- Keeps the outer rings of two 6004 ball bearings apart in a motor's front housing.
- Bearings: 42 mm outside, both in one straight 42 mm bore.
- A matching spacer, 24 mm outside and 3 mm long, separates the inner rings and turns with the shaft.
- The bearings must be neither squeezed against each other nor left loose by a difference between the two spacers.
- Slides in by hand after the first bearing.
- Load: up to 120 N of shaft thrust, passed from one outer ring to the other. No motion of its own.
- Enclosed between sealed bearings.
- Quantity: 300 a year.

Length is the size that matters. The ring is 3 mm long, like the spacer between the inner rings, and any difference would load the balls or leave play. It is turned from C45 bar and its faces are ground to length.

Soft steel is enough: 120 N over roughly 290 mm² of face is 0.4 MPa, and nothing rubs.

The outside is 41.94 mm, 0.06 mm under the housing bore, so it drops in without pressing yet stays centred. The 36 mm bore leaves 6 mm all round to the turning inner spacer and a face about 2.4 mm wide against the outer rings. Edges are broken by 0.3 mm so that no burr holds the faces apart.

The part in OpenSCAD (millimetres):

```openscad
// Outer spacer.

$fn = 96;

EDGE = 0.3;  // broken edges, small lead-ins
OUTPUT_BEARING = [20, 42, 12, 27];  // 6004: bore, outside, width, inner ring
SPACER_L = 3;
OUTER_SPACER_BORE = 36;
SPACER_PLAY = 0.06;

// Half section of a ring, all four edges chamfered.
module ring(outside, bore, length, edge = EDGE) {
    ro = outside / 2;
    ri = bore / 2;
    polygon([
        [ri + edge, 0],
        [ro - edge, 0],
        [ro, edge],
        [ro, length - edge],
        [ro - edge, length],
        [ri + edge, length],
        [ri, length - edge],
        [ri, edge]
    ]);
}

module spacer(outside, bore, length) {
    rotate_extrude()
        ring(outside, bore, length);
}

spacer(OUTPUT_BEARING[1] - SPACER_PLAY, OUTER_SPACER_BORE, SPACER_L);
```
